- Job: the soft running surface of one roller in an omni wheel, on hard floors and short carpet.
- Datum: the roller's middle, on its axis.
- Core inside it: nylon, 19 long, 6 across near the middle and about 5.6 at the ends, with a rib 7 across and 3 long at the middle.
- The core's ends rub on the wheel's arms and must stay bare.
- The wheel is 58 across and the roller's axis lies 23 from the axle. There are two rows of five rollers, set half a pitch apart, and the wheel must roll without a bump.
- Load: 20 N on one roller, with sideways scrubbing.
- Needed: 15,000 a year.

The wheel's circle draws the outside. The crown is an arc of 29 mm radius, 12 across at the middle, so the roller continues the rim exactly.

Length is the one tight size. Each roller must cover at least 36 degrees, or the wheel drops between rows. That takes 2 x 29 x sin 18° = 17.9 mm. At 18.2 the tread covers 36.6 degrees and still leaves 0.4 mm of core bare at each end.

TPU grips and withstands scrubbing, and it can be injected straight over the nylon core. With a grade made to bond to nylon, overmoulding joins the two and saves pushing 15,000 sleeves on by hand. The tread flows round the core's rib, so it can't walk sideways even if the bond weakens. It is 2.5 mm thick over the rib and about 1.7 at the ends, which is enough to cushion without letting the wheel sink far.

CAD program (CadQuery, mm):

```python
"""Roller tread. Its crown is a piece of the wheel's circle."""

import math
import cadquery as cq

DRAFT = 1.5  # the mouldings' usual draft, in degrees
LEAN = math.tan(math.radians(DRAFT))
WHEEL_D = 58
ROLLER_D = 12
TREAD_L = 18.2  # the core's ends stand proud as thrust faces
CORE_D, CORE_RIB_D, CORE_RIB_L = 6, 7, 3
PIN_R = (WHEEL_D - ROLLER_D) / 2


def core_outline(length):
    """The roller core's outside from end to end: drafted from the middle, with a rib that keys the tread."""
    half = [(CORE_RIB_D / 2 - 0.1, CORE_RIB_L / 2), (CORE_D / 2, CORE_RIB_L / 2), (CORE_D / 2 - (length - CORE_RIB_L) / 2 * LEAN, length / 2)]
    return [(r, -z) for r, z in half[::-1]] + [(CORE_RIB_D / 2, 0)] + half


end = math.sqrt((WHEEL_D / 2) ** 2 - (TREAD_L / 2) ** 2) - PIN_R
tread = (
    cq.Workplane("XZ")
    .polyline([(end, -TREAD_L / 2), *core_outline(TREAD_L), (end, TREAD_L / 2)])
    .threePointArc((ROLLER_D / 2, 0), (end, -TREAD_L / 2))
    .close()
    .revolve(360, (0, 0, 0), (0, 1, 0))
)

result = tread
```
